A prosthetic hand plugs into a wrist coupling, and the coupling has to be anchored in the end of a plastic forearm. Please design the anchor.

Measure from the forearm's front plane, going back toward the elbow. The coupling is a 44 mm cylinder from 1.9 to 19 mm. Its front shoulder is to be held by a snap ring of 1 mm wire for a 44 mm bore, so that a clinic can take it out. On its rear face stand two pins, 2 mm across and 3 mm long, each 20.9 mm from the axis and opposite each other; they stop it turning. Plugs on that face lie within a 37.2 mm circle and must stay reachable from behind.

The forearm is 50 mm across here, is bonded round your part with resin, and needs a 1.3 mm wall of its own. You have 30 mm of length. Loads are 500 N toward the elbow, 152 N outward and 1 N m about the axis. We need 1,000 a year.

The anchor is round and thin, and its bore must fit the coupling, so I turn it from 6061 tube.

The bore is 44.06 mm. It ends in a lip 4 mm thick, and the 500 N push lands there. The lip is open to 38.6 mm, which clears the plugs, and two 2.1 mm holes through it take the pins. Near the front, a groove 1.1 mm wide and 45 mm across holds the snap ring against the coupling's shoulder.

Outside, the body is 47 mm across, which leaves the forearm its wall. A flange of 50 mm, 1.5 mm thick, covers the forearm's end and passes the push into it. Resin alone could peel from a smooth cylinder, so three grooves, 3 mm wide and 0.5 mm deep, key the ring against the outward pull. Nearly 1 mm of wall remains under them. The torque is only 1,000 / 23.5 = 43 N at the surface, but on a body with round grooves alone, only the resin's bond would keep the ring from turning. So a straight knurl of 0.8 mm pitch, 0.35 mm deep and 47 mm over its crests, runs round the last 3 mm behind the grooves. There the torque shears the resin with 43 / (π × 47 × 3) = 0.1 MPa, which is little for a laminating resin. The knurl lies over the lip, where the metal is thick, and is rolled before the tube is bored to size so that the bore stays round. The whole ring is 23 mm long.

The model, in CadQuery:

```python
"""Lamination ring. Grooved against pull, and knurled against the wrist's torque.
Z points out of the forearm, toward the hand. The forearm's front plane, which is the flange's outer face, lies at z = -11."""

import math
import cadquery as cq

WRIST_D = 50
ARM_X, COUPLING_D, COUPLING_END, RING_D, RING_L = -11, 44, -30, 47, 23
LOCK_X, LOCK_WIRE, LOCK_GROOVE = ARM_X - 1.4, 1, 1.1
COUPLING_KEY, COUPLING_KEY_R, COUPLING_PLAY, RING_MOUTH = (2, 3), 20.9, 0.06, 38.6
RING_GROOVES, RING_GROOVE = (-17, -23, -29), (3, 0.5)  # they key the ring in its resin
KNURL_TEETH, KNURL_DEPTH, KNURL_BLUNT = 184, 0.35, 0.05  # straight, 0.8 pitch, 90 degrees; its crests are blunted to the body's diameter
KNURL = []
for k in range(2 * KNURL_TEETH):
    r, angle = RING_D / 2 + (-KNURL_DEPTH if k % 2 else KNURL_BLUNT), math.pi * k / KNURL_TEETH
    KNURL.append((r * math.cos(angle), r * math.sin(angle)))


def turned(profile):
    """A turned piece about Z, from its outline (radius, z)."""
    return cq.Workplane("XZ").polyline(profile).close().revolve(360, (0, 0, 0), (0, 1, 0))


RING_END, RING_BORE = ARM_X - RING_L, COUPLING_D + COUPLING_PLAY
LAMINATION_RING = [
    (RING_MOUTH / 2, RING_END),
    (RING_D / 2 - 0.5, RING_END),
    (RING_D / 2, RING_END + 0.5),
    (RING_D / 2, ARM_X - 1.5),
    (WRIST_D / 2, ARM_X - 1.5),
    (WRIST_D / 2, ARM_X - 0.3),
    (WRIST_D / 2 - 0.3, ARM_X),
    (COUPLING_D / 2 + 0.4, ARM_X),
    (RING_BORE / 2, ARM_X - 0.4),
    (RING_BORE / 2, COUPLING_END),
    (RING_MOUTH / 2, COUPLING_END),
]

ring = turned(LAMINATION_RING)

lock_groove = (
    cq.Workplane("XY", origin=(0, 0, LOCK_X))
    .circle((COUPLING_D + LOCK_WIRE) / 2)
    .extrude(LOCK_GROOVE / 2, both=True)
)
ring = ring.cut(lock_groove)

for z in RING_GROOVES:
    groove = (
        cq.Workplane("XY", origin=(0, 0, z))
        .circle(WRIST_D)
        .circle(RING_D / 2 - RING_GROOVE[1])
        .extrude(RING_GROOVE[0] / 2, both=True)
    )
    ring = ring.cut(groove)

key_bores = (
    cq.Workplane("XY", origin=(0, 0, COUPLING_END))
    .pushPoints([(0, side * COUPLING_KEY_R) for side in (1, -1)])
    .circle((COUPLING_KEY[0] + 0.1) / 2)
    .extrude(-4.5)
)
ring = ring.cut(key_bores)

# the knurl, from the ring's end into the last groove
knurl = (
    cq.Workplane("XY", origin=(0, 0, RING_END))
    .circle(WRIST_D)
    .polyline(KNURL)
    .close()
    .extrude(RING_GROOVES[-1] - RING_END)
)
ring = ring.cut(knurl)

result = ring
```
